This panel closes the left side of a floor-standing laser cutter's welded cabinet and frames two service doors. Sizes run back from the cabinet's front face (y) and up from the underside of its floor (z).

- Cabinet outline: 1070 deep, 625 high, upper front edge rounded to 90 radius.
- A 1.5 mm skin covers front, nose and top; a 1.5 mm panel covers the rear. Both are welded to this wall.
- The floor's rim stands 22 high inside the wall and is welded to it.
- Upper door opening: y 110 to 890, z 365 to 595.
- Lower door opening: y 40 to 1030, z 30 to 310.
- Neighbours leave 20.5 mm free inward along the edges.
- Hands reach through both openings.
- Indoors, painted with the cabinet; 200 a year.

The wall has to give weldable seams on three sides and stay flat around two large holes. I laser cut it from 1.5 mm DC01 and fold it, which needs no special tool at 200 a year.

Front, top and rear edges are returned inward by 20 mm. The returns give skin and rear panel a flat lap, and stiffen the narrow frame round the doors. They cannot follow the nose, so the front return ends at z = 500 and the top one starts at y = 125; between them the plain edge follows the curve inside the skin. Front and rear returns start just above the floor's rim, where the flat wall laps the rim instead.

Front, top and rear are set in 1.5 mm, so that the neighbouring sheets finish at the cabinet's outside size. A 55 mm web remains between the openings. Exposed cut edges are broken by 0.25 mm for hands.

The part in CadQuery (millimetres):

```python
"""Left side wall. Here z counts from the ground; the underside of the cabinet's floor lies at z = 395."""

import cadquery as cq

DEPTH = 1070
TOP = 1020
BELLY = 395
NOSE_R = 90
WALL = 1.5
EDGE_BREAK = 0.25  # on cut edges that lie open to the hand
FLOOR_RIM, RETURN, RETURN_ENDS = 22, 20, (125, 895)  # flanges that the skins lap; the walls' end before the nose at this y and z
FLOOR, CEILING, BACK = BELLY + WALL, TOP - WALL, DEPTH - WALL
UPPER_DOOR_AT, LOWER_DOOR_AT = (500, 760), (535, 425)  # middle of the lower edge
UPPER_DOOR, LOWER_DOOR = (780, 230), (990, 280)


def flange(plane, v, side, length):
    """A return with a square bend. Its outside lies at v; side (1 or -1) points from there to the middle of the wall."""
    bend = 2 * WALL  # outer radius
    return (
        plane.moveTo(0, v + side * (RETURN - WALL))
        .lineTo(0, v + side * bend)
        .tangentArcPoint((bend, v), relative=False)
        .lineTo(RETURN, v)
        .lineTo(RETURN, v + side * WALL)
        .lineTo(bend, v + side * WALL)
        .tangentArcPoint((WALL, v + side * bend), relative=False)
        .lineTo(WALL, v + side * (RETURN - WALL))
        .close()
        .extrude(length)
    )


def deburred(sheet, t, edge):
    """A sheet with its cut edges broken on both faces."""
    bend_lines = sheet.faces("%CYLINDER").edges("%LINE").vals()
    return (
        sheet.edges()
        .filter(lambda line: abs(line.Length() - t) > 0.001 and not any(line.isSame(b) for b in bend_lines))
        .chamfer(edge)
    )


def side_wall():
    """Its outside is x = 0. Front, top and rear edge are returned, and lie against column skin and rear panel."""
    (nose_y, nose_z), foot, notch = RETURN_ENDS, FLOOR + FLOOR_RIM, 2.5 * WALL
    front, rear, top = WALL + notch, BACK - notch, CEILING - notch
    wall = (
        cq.Workplane("YZ")
        .moveTo(WALL, BELLY)
        .lineTo(BACK, BELLY)
        .lineTo(BACK, foot - WALL)
        .lineTo(rear, foot - WALL)
        .lineTo(rear, top)
        .lineTo(nose_y - WALL, top)
        .lineTo(nose_y - WALL, CEILING)
        .lineTo(NOSE_R, CEILING)
        .tangentArcPoint((WALL, TOP - NOSE_R), relative=False)
        .lineTo(WALL, nose_z + WALL)
        .lineTo(front, nose_z + WALL)
        .lineTo(front, foot - WALL)
        .lineTo(WALL, foot - WALL)
        .close()
        .moveTo(UPPER_DOOR_AT[0], UPPER_DOOR_AT[1] + UPPER_DOOR[1] / 2)
        .rect(*UPPER_DOOR)
        .moveTo(LOWER_DOOR_AT[0], LOWER_DOOR_AT[1] + LOWER_DOOR[1] / 2)
        .rect(*LOWER_DOOR)
        .extrude(WALL)
    )
    level = cq.Workplane("XY", origin=(0, 0, foot))
    return (
        wall.union(flange(level, WALL, 1, nose_z - foot))
        .union(flange(level, BACK, -1, top - foot))
        .union(flange(cq.Workplane("XZ", origin=(0, rear, 0)), CEILING, -1, rear - nose_y))
    )


result = deburred(side_wall(), WALL, EDGE_BREAK)
```
